Users of a laboratory instrument press 24 keys with about 4 N and read a display through this outermost layer of the keypad, which also keeps spills and 70% ethanol off the electronics. It is glued to a flat spacer of 102 x 127 mm, in a console recess that measures 104.2 x 129.2 at that level and is 1.2 mm deep above it; from the spacer's middle, the display glass of 72 x 39 mm lies 35 mm up, behind a clear pane of 75.5 x 43. The switches stand 0.35 mm above the spacer's face and travel 0.25 mm, in five columns at 19.2 mm and five rows at 14.2, the top row 1.8 mm above the middle, with one switch shared by the two lowest places at the right; 600 overlays are needed a year.

One unbroken film over all the keys leaves no gaps for spills. Polyester bears ethanol and repeated bending, and at 0.28 mm it gives way under a finger.

The keys are embossed over a heated tool, 0.55 mm high. Their undersides then clear the switches by 0.55 - 0.35 = 0.2 mm, so no switch is held down at rest. The film's stiffness is estimated at 5 N a millimetre; closing that gap would take 1 N, which is still to be tested. The key tops end 0.37 mm below the console, where a flat object laid across it doesn't press them.

A single key is 17 x 11.5 mm, which leaves 2.2 and 2.7 mm of flat film between neighbours for the glue. The shared key is 25.7 mm high and covers both places.

The window, 70 x 37.5 mm, hides the edge of the display glass and leaves 2.75 mm all round to glue the pane on. Window and outline are routed after embossing. The outline, 103.6 x 128.6 mm, leaves 0.3 mm to the recess.

The part in build123d (millimetres):

```python
"""Overlay."""

from build123d import *

CUT = Mode.SUBTRACT
PAD_W = 102
PAD_H = 127
OVERLAY_T = 0.28
EMBOSS = 0.55
WINDOW_Y = 35
WINDOW = (70, 37.5)
KEY_W, KEY_H, KEY_DX, KEY_DY = 17, 11.5, 19.2, 14.2
KEY_GRID = {(row, column): ((column - 2) * KEY_DX, 1.8 - row * KEY_DY) for row in range(5) for column in range(5)}
ENTER = (KEY_GRID[3, 4][0], KEY_GRID[3, 4][1] - KEY_DY / 2)  # this key is two rows high
KEYS = {place: at for place, at in KEY_GRID.items() if place not in ((3, 4), (4, 4))}


def pad_layer(grow, thickness, margin):
    with BuildSketch() as outline:
        RectangleRounded(PAD_W + grow, PAD_H + grow, 1.5)
        with Locations((0, WINDOW_Y)):
            RectangleRounded(WINDOW[0] + margin, WINDOW[1] + margin, 1.5, mode=CUT)
    extrude(outline.sketch, amount=thickness)


def key_pads(z, inset):
    """The embossed keys, standing on z."""
    with BuildSketch(Plane.XY.offset(z)) as pads:
        with Locations(*KEYS.values()):
            RectangleRounded(KEY_W - inset, KEY_H - inset, 1.5 - inset / 2)
        with Locations(ENTER):
            RectangleRounded(KEY_W - inset, KEY_H + KEY_DY - inset, 1.5 - inset / 2)
    return extrude(pads.sketch, amount=EMBOSS, taper=30, mode=Mode.PRIVATE)


with BuildPart() as overlay:
    pad_layer(1.6, OVERLAY_T, 0)
    add(key_pads(OVERLAY_T, 0))
    add(key_pads(0, 1.2 * OVERLAY_T), mode=CUT)

result = overlay.part
```
